A spring-loaded pressure plate in an instrument's lid is set to height by a screw that turns but does not travel. This nut joins the screw to the steel carrier plate above the springs. Heights are from the carrier's top face, in mm.

- Screw: stainless steel, M8 x 1.25, left-hand, from above. Its 14 mm collar has to meet the nut as the upper end stop, with the carrier's top 1.5 below the collar. The carrier's top goes down to 12.5 below the collar, and the screw ends 18 below it.
- Carrier: 2.66 thick, with a 12.0 hole.
- Load: the springs push the carrier up with 112 N at most; the thread's torque is about 0.1 N m.
- Pressure plate: must be stopped when its top is 9.7 below the datum, before the springs go solid. With the carrier higher up, it may end on the screw's tip instead, 4 above the tallest tubes that it presses on. A heater foil on it has a 12.5 hole at this place.
- No play in the carrier, no lubrication by the user.
- 1,500 a year.

Everything here is round on one axis, so the nut is turned from bar in one go. Brass C360 cuts cleanly and runs well on stainless steel.

The flange, 15 mm across and 1.5 mm thick, lies on top of the carrier. The springs push the carrier up against it, so the flange carries the 112 N and the press fit only has to hold the torque. Its thickness also sets the upper stop against the screw's collar.

Below the flange a knurled spigot, 12.06 mm in diameter and as long as the carrier is thick, is pressed into the 12.0 mm hole.

The tail is 11.6 mm in diameter, so it passes the carrier's hole during pressing and the 12.5 mm hole in the heater foil. It ends 9.7 mm below the carrier's top and is itself the stop for the pressure plate while the carrier's top is at least 8.3 mm below the collar. Higher up, the screw's tip comes out of the tail, by 6.8 mm at most, and stops the plate first. That length also gives the nut 11.2 mm of thread, about nine turns; with the carrier right down, about five of them are on the screw. A 0.5 mm chamfer at the tail's end helps it into the hole.

The part in build123d (millimetres):

```python
"""Lead nut."""

from build123d import *

PLATEN_SHOULDER = 20
CARRIER_T = 2.66
GIVE = 10.3  # the pressure plate's travel, up from 20 below the carrier's top
NUT_SPIGOT = 12.06
NUT_FLANGE = (15, 1.5)
NUT_TAIL = (11.6, PLATEN_SHOULDER - GIVE)
SCREW_THREAD = (8, -19.5)
LOW = (Align.CENTER, Align.CENTER, Align.MIN)
HIGH = (Align.CENTER, Align.CENTER, Align.MAX)

with BuildPart() as nut:
    Cylinder(NUT_FLANGE[0] / 2, NUT_FLANGE[1], align=LOW)
    Cylinder(NUT_SPIGOT / 2, CARRIER_T, align=HIGH)
    Cylinder(NUT_TAIL[0] / 2, NUT_TAIL[1], align=HIGH)  # it meets the platen before the springs are solid
    chamfer(nut.edges().group_by(Axis.Z)[0], 0.5)
    Hole(SCREW_THREAD[0] / 2)

result = nut.part
```
